The front cover of a flat air cylinder joins it to a clamp housing and guides the rod. Datum: the housing's end face and the rod axis; y across the width, z through the thickness.
- Housing: two 6 mm dowels, 8 mm proud, at (34, −19) and (−34, 19). Each sits in its own housing half, so their distance scatters.
- Four M6 tie screws at y = ±44, z = ±21.
- Tube: starts at 22 mm. Flat oval, radii 17 inside and 20.5 outside, 61 mm between centres; sealed inside by a 2.5 mm O-ring.
- Rod 16 mm: wiper 22 x 4, bush 18 x 15, seal 24 x 5.
- Soft stop ring: 6 mm thick, free face at 32 mm, snapped in by a 26.4 mm bead at the inner end of its 24.8 mm foot.
- G1/4 on both narrow sides; 6 bar.
- Thickness: 60 mm at most.
- 400 a year.

The cover must line up tube, rod and housing, so all seats are cut in one block of 6061-T6, milled from flat bar and anodised. It measures 24 x 105 x 51 mm, plus an oval spigot that stands out by 5 mm, enters the tube and carries the O-ring.

Wiper and bush go in from the housing side, and seal and stop ring from the tube side. A 1 mm land of 16.5 mm bore separates bush and seal. The stop ring's seat is undercut to 26.6 mm, so its bead snaps in.

One dowel hole is round and the other is a slot, 0.5 mm longer than wide, pointing at the first. It takes up the scatter between the housing halves and still prevents turning. Each port meets a 6 mm duct that opens at the spigot's face, 32 mm off centre, outside the stop ring.

The model, in FreeCAD:

```python
"""Cylinder head. The housing's end face lies at x = -24, the face toward the tube at x = 0; the rod runs along x."""

import math
import FreeCAD as App
import Part
from FreeCAD import Vector

G_QUARTER = 13.157  # G1/4, ISO 228
THREADS = {3: (0.5, 2.5), 5: (0.8, 4.2), 6: (1, 5), 8: (1.25, 6.8), 10: (1.5, 8.5), G_QUARTER: (1.337, 11.8)}
CLEAR = {3: 3.4, 6: 6.6, 8: 9, 10: 10.2}
POINT = math.tan(math.radians(20))  # of a 140 degree drill
LEAD, DOWEL_LEAD = 0.5, 0.3  # lead-ins of the bores of wiper and bush, and of dowel holes and port threads
REAM_STOCK, REAM_RUN = 0.2, 1  # a reamed hole is drilled this much smaller and deeper
DOWEL_DEPTH = 8.5
DOWEL_SLIP = 6.03
HEAD_DOWEL_Y, HEAD_DOWEL_Z = 34, 19
DOWEL_SLOT = 0.5  # each shell carries one dowel of the head, so the head's second hole is a slot, this much longer than wide
TIE_Y = 44
TIE_Z = 21
COVER_W = 105
COVER_H = 51
HEAD_L = 24
OVAL_L, TUBE_R = 61, 20.5  # centre to centre, and outer radius
BORE_R = 17
TUBE_SEAT = 2
SPIGOT_L, SPIGOT_PLAY, SPIGOT_LEAD = 5, 0.15, 0.4
RING_AT = 0.3
RING_GROOVE = 3.3
RING_DEPTH = 1.95
HEAD_PORT_X = 12.5
HEAD_PORT_Z = 8.5
HEAD_SPOT_D = 21
SPOT_DEPTH = 0.5
PORT_THREAD, PORT_DEPTH, DUCT_D, DUCT_Y, DUCT_Z = 13.5, 23.5, 6, 32, 7
WIPER_D, WIPER_L, BUSH_D, BUSH_L, LAND_D = 22, 4, 18, 15, 16.5
SEAL_D = 24
SEAL_GROOVE = 6
SEAL_LEAD = 0.3
BUFFER_SEAT_D = 25
BUFFER_SEAT = 3
BEAD_D, BEAD_W, BEAD_PLAY = 26.4, 1.4, 0.2  # snaps the buffer into the head


def facing(way):
    """The turn for holes that enter faces which look this way, along x or y."""
    z = Vector(*way)
    x = Vector(0, 0, sum(way))
    return App.Rotation(x, z.cross(x), z, "ZXY")


def sink(place, way, *steps):
    """A hole of (diameter, depth) steps, to cut at place into a face that looks this way."""
    corners = [Vector(0, 0, 0), *[Vector(d / 2, 0, -depth) for d, depth in steps]]
    if steps[-1][0]:
        corners.append(Vector(0, 0, -steps[-1][1]))
    corners.append(corners[0])
    hole = Part.Face(Part.makePolygon(corners)).revolve(Vector(0, 0, 0), Vector(0, 0, 1), 360)
    hole.Placement = App.Placement(Vector(*place), facing(way))
    return hole


def mouth(d, lead=LEAD):
    return (d + 2 * lead, 0), (d, lead)


def tip(d, depth):
    return (d, depth), (0, depth + POINT * d / 2)


def reamer_pilot(d):
    return round(d - REAM_STOCK, 1)


def reamed(place, way, d, depth):
    return sink(place, way, *mouth(d, DOWEL_LEAD), (d, depth), (reamer_pilot(d), depth), *tip(reamer_pilot(d), depth + REAM_RUN))


def oval(x, r, length=OVAL_L):
    """An oval section of the cylinder at x."""
    y = length / 2
    return Part.Wire([
        Part.LineSegment(Vector(x, -y, -r), Vector(x, y, -r)).toShape(),
        Part.Arc(Vector(x, y, -r), Vector(x, y + r, 0), Vector(x, y, r)).toShape(),
        Part.LineSegment(Vector(x, y, r), Vector(x, -y, r)).toShape(),
        Part.Arc(Vector(x, -y, r), Vector(x, -y - r, 0), Vector(x, -y, -r)).toShape(),
    ])


def prism(wire, amount):
    return Part.Face(wire).extrude(Vector(amount, 0, 0))


def cover(length, way):
    """A cover whose tube face lies at x = 0 and looks along way: block, seat of the tube, spigot with its O-ring groove."""
    start = min(0, -way * length)
    block = Part.makeBox(length, COVER_W, COVER_H, Vector(start, -COVER_W / 2, -COVER_H / 2))
    for y in (-TIE_Y, TIE_Y):
        for z in (-TIE_Z, TIE_Z):
            block = block.cut(Part.makeCylinder(CLEAR[6] / 2, length, Vector(start, y, z), Vector(1, 0, 0)))
    block = block.cut(prism(oval(0, TUBE_R + SPIGOT_PLAY), -way * TUBE_SEAT))
    spigot = prism(oval(-way * TUBE_SEAT, BORE_R - SPIGOT_PLAY), way * (TUBE_SEAT + SPIGOT_L))
    rim = [e for e in spigot.Edges if abs(e.CenterOfMass.x - way * SPIGOT_L) < 1e-4]
    spigot = spigot.makeChamfer(SPIGOT_LEAD, rim)
    block = block.fuse(spigot).removeSplitter()
    ring = prism(oval(way * RING_AT, TUBE_R), way * RING_GROOVE)
    ring = ring.cut(prism(oval(way * RING_AT, BORE_R - RING_DEPTH), way * RING_GROOVE))
    return block.cut(ring)


def port(place, way, spot_d):
    """A G1/4 port with its spot face."""
    core = THREADS[G_QUARTER][1]
    end = SPOT_DEPTH + PORT_THREAD
    return sink(place, way, (spot_d, 0), (spot_d, SPOT_DEPTH), (G_QUARTER + 2 * DOWEL_LEAD, SPOT_DEPTH),
                (G_QUARTER, SPOT_DEPTH + DOWEL_LEAD), (G_QUARTER, end), (core, end), *tip(core, PORT_DEPTH))


def dowel_slot():
    """The head's second dowel hole, which points at the first: its lead-in and the slot itself."""
    r = DOWEL_SLIP / 2
    lead_in = Part.makeLoft([oval(-HEAD_L, r + DOWEL_LEAD, DOWEL_SLOT), oval(-HEAD_L + DOWEL_LEAD, r, DOWEL_SLOT)], True, True)
    slot = prism(oval(-HEAD_L, r, DOWEL_SLOT), DOWEL_DEPTH)
    angle = -math.degrees(math.atan2(HEAD_DOWEL_Z, HEAD_DOWEL_Y))
    return [s.rotated(Vector(0, 0, 0), Vector(1, 0, 0), angle).translated(Vector(0, -HEAD_DOWEL_Y, HEAD_DOWEL_Z))
            for s in (lead_in, slot)]


port_x, length, lip = HEAD_PORT_X - HEAD_L, HEAD_L + SPIGOT_L, BUFFER_SEAT - BEAD_W - BEAD_PLAY
holes = [
    sink((-HEAD_L, 0, 0), (-1, 0, 0),
         *mouth(WIPER_D), (WIPER_D, WIPER_L), (BUSH_D + 2 * LEAD, WIPER_L), (BUSH_D, WIPER_L + LEAD),
         (BUSH_D, WIPER_L + BUSH_L), (LAND_D, WIPER_L + BUSH_L), (LAND_D, length)),
    sink((SPIGOT_L, 0, 0), (1, 0, 0),
         *mouth(BUFFER_SEAT_D, SEAL_LEAD), (BUFFER_SEAT_D, lip), (BEAD_D + BEAD_PLAY, lip), (BEAD_D + BEAD_PLAY, BUFFER_SEAT),
         (SEAL_D + 2 * SEAL_LEAD, BUFFER_SEAT), (SEAL_D, BUFFER_SEAT + SEAL_LEAD), (SEAL_D, BUFFER_SEAT + SEAL_GROOVE)),
]
for side in (1, -1):
    holes.append(port((port_x, side * COVER_W / 2, side * HEAD_PORT_Z), (0, side, 0), HEAD_SPOT_D))
    holes.append(sink((SPIGOT_L, side * DUCT_Y, side * DUCT_Z), (1, 0, 0), (DUCT_D, 0), *tip(DUCT_D, SPIGOT_L - port_x)))
holes.append(reamed((-HEAD_L, HEAD_DOWEL_Y, -HEAD_DOWEL_Z), (-1, 0, 0), DOWEL_SLIP, DOWEL_DEPTH))
holes.append(sink((-HEAD_L, -HEAD_DOWEL_Y, HEAD_DOWEL_Z), (-1, 0, 0),
                  (reamer_pilot(DOWEL_SLIP), 0), *tip(reamer_pilot(DOWEL_SLIP), DOWEL_DEPTH + REAM_RUN)))
holes.extend(dowel_slot())

head = cover(HEAD_L, 1)
for hole in holes:
    head = head.cut(hole)

result = head.removeSplitter()
Part.show(result)
```
